- Front wall of a mower's cutting deck: it stops stones thrown by the blades.
- Datum: the deck's top face. The top plate is 3 mm thick, and its front edge is an arc of 560 mm radius.
- Blade tips reach out to 541 mm from the arc's centre, at 79 m/s. The blades' underside is 100 mm below the datum, and the steel must reach below it.
- Side walls of the deck: inner faces 471 mm either side of the middle.
- A 5 mm rubber skirt covers the front, flat against wall and plate edge. Its 18 M6 screws are spaced 6° apart, in a row 14 mm below the datum.
- Wet grass, grit, stones; 300 a year.

Stones at 79 m/s call for steel all the way round the front, with nothing for the blades to touch. The wall is a strip of 3 mm S235, laser-cut with its holes and rolled to 560 mm outside radius. The blade tips then pass 16 mm inside it.

Its top edge tucks under the deck plate, so that plate edge and wall make one flush face for the skirt, and the joint is welded. The lower edge is 106 mm below the deck's top, 6 mm under the blades.

The arc spans 114.2°, which brings each end 470 mm out, 0.8 mm from the side wall, and a weld over the full height closes that gap. An arc of 113° would stop 4 mm short and leave an upright slit at each front corner, where grit of up to 4 mm could fly out; the skirt spans only 111° and wouldn't cover it. The wall's top corners are rounded by 4 mm, to clear the bend between deck plate and side wall. Eighteen 6.6 mm holes take the skirt's screws; being cut flat, they cost nothing extra. Whether 3 mm stops every stone must be shown in the thrown-object test.

The model, in CadQuery:

```python
"""Deck wall."""

import math
import cadquery as cq

CLEAR = {5: 5.5, 6: 6.6, 8: 9, 10: 11, 12: 13.5}
DECK_T = 3
DECK_Z = 210
DECK_R = 560
WALL_ANGLE = 57.1  # each end stops 0.8 short of the side wall, and is welded to it
WALL_CORNER = 4  # clears the bend between deck plate and side wall
WALL_LOW = 104  # the steel behind the skirt ends 6 below the blades, as ISO 5395 asks
SKIRT_SCREWS = 18
SKIRT_STEP = 6
SKIRT_SCREW_Z = 196
SKIRT_ANGLES = [(i - (SKIRT_SCREWS - 1) / 2) * SKIRT_STEP for i in range(SKIRT_SCREWS)]


def polar(r, degrees, about=(0, 0)):
    return about[0] + r * math.cos(math.radians(degrees)), about[1] + r * math.sin(math.radians(degrees))


r = DECK_R - DECK_T
t = DECK_T
low = WALL_LOW
angle = WALL_ANGLE

top = -DECK_T
start = cq.Plane((0, 0, 0), xDir=(*polar(1, -90 - angle), 0), normal=(*polar(1, -180 - angle), 0))
band = (
    cq.Workplane(start)
    .polyline([(r, low - DECK_Z), (r + t, low - DECK_Z), (r + t, top), (r, top)])
    .close()
    .revolve(2 * angle, (0, 0), (0, 1))
    .edges(">Z")
    .edges("%LINE")
    .fillet(WALL_CORNER)
)

screw_hole = (
    cq.Workplane("YZ", origin=(r - t, 0, SKIRT_SCREW_Z - DECK_Z))
    .circle(CLEAR[6] / 2)
    .extrude(3 * t)
)
for a in SKIRT_ANGLES:
    band = band.cut(screw_hole.rotate((0, 0, 0), (0, 0, 1), a - 90))

result = band
```
